Please design the lower of two parallel guide rods, 60 mm apart, on which a therapy chair's arm unit shifts sideways by 163 mm. It slides in two plain bushes, 15 mm bore and 12 mm long, with their centres 100 mm apart.

At each end it carries an upright steel bar, 15 mm thick, with a through hole 12 mm square and corners of 1.5 mm, chamfered by 0.5 mm at both mouths. The bars' inner faces stand 276 mm apart. They must not turn on the rod, and an M5 countersunk screw with a 3.5 mm washer closes each end; it reaches about 12 mm into the rod. A blocked arm brings up to 77 N m of bending to one end of the pair, and either rod should bear it alone. The rod is wiped with disinfectant and shifted by hand several times a day. We need 300 a year.

Sliding, wiping and 77 N m at the ends call for a strong core and a hard skin: 42CrMo4, turned, ground and hard-chromed.

The running length is 276 mm between shoulders, at 14.94 mm diameter for 0.06 mm of play in the bushes. Each end is milled to a peg 11.9 mm square. The 0.1 mm of room lets two pegs milled in separate set-ups enter their bars, while the flats still stop the bars from turning. The turned diameter rounds the peg's corners, so they pass the hole's 1.5 mm radii.

The peg is the weak section. With its rounded corners and tapped hole it keeps about 257 mm³, so 77 N m give 300 MPa, which quenched and tempered 42CrMo4 bears. A 0.5 mm root radius eases the shoulder; the chamfer of the bar's hole clears it, so the bar seats on the shoulder.

Pegs are 14.8 mm long, 0.2 less than the bar, so the washer clamps the bar and not the peg. The M5 thread runs 14 mm deep.

CAD program (CadQuery, mm):

```python
"""Lower rod."""

import cadquery as cq

PITCH = {3: 0.5, 4: 0.7, 5: 0.8, 6: 1}  # ISO metric coarse threads

ROD_D = 15
ROD_L = 276
ROD_SQUARE = 12
ROD_ROOT = 0.5
ROD_PEG_L = 14.8
ROD_R = ROD_D / 2 - 0.03
ROD_PEG = ROD_SQUARE - 0.1
ROD_HALF = [(0, -ROD_PEG_L), (ROD_SQUARE / 2 - 0.5, -ROD_PEG_L), (ROD_R, 0.8 - ROD_PEG_L)]
ROD_PROFILE = ROD_HALF + [(r, ROD_L - z) for r, z in ROD_HALF[::-1]]
HOLE_D = 5
HOLE_DEPTH = 17
HOLE_THREAD = 14  # tapped depth


def drill(d, depth, thread, z):
    """A drilled and tapped hole that goes up from z."""
    r, core = d / 2, (d - PITCH[d]) / 2
    points = [(0, 0), (r, 0), (r, thread), (core, thread), (core, depth), (0, depth + 0.6 * core)]
    return (
        cq.Workplane("XZ", origin=(0, 0, z))
        .polyline(points)
        .close()
        .revolve(360, (0, 0, 0), (0, 1, 0))
    )


def flats(w, h, length, root):
    """The waste around a rectangular peg that goes down from a shoulder at z = 0 with the radius root."""
    return (
        cq.Workplane("XY")
        .circle(w + h)
        .rect(w, h)
        .extrude(-length)
        .faces(">Z")
        .edges("%LINE")
        .fillet(root)
    )


rod = cq.Workplane("XZ").polyline(ROD_PROFILE).close().revolve(360, (0, 0, 0), (0, 1, 0))

# Both ends are alike
for tool in (
    flats(ROD_PEG, ROD_PEG, ROD_PEG_L, ROD_ROOT),
    drill(HOLE_D, HOLE_DEPTH, HOLE_THREAD, -ROD_PEG_L),
):
    rod = rod.cut(tool).cut(tool.mirror("XY", (0, 0, ROD_L / 2)))

result = rod
```
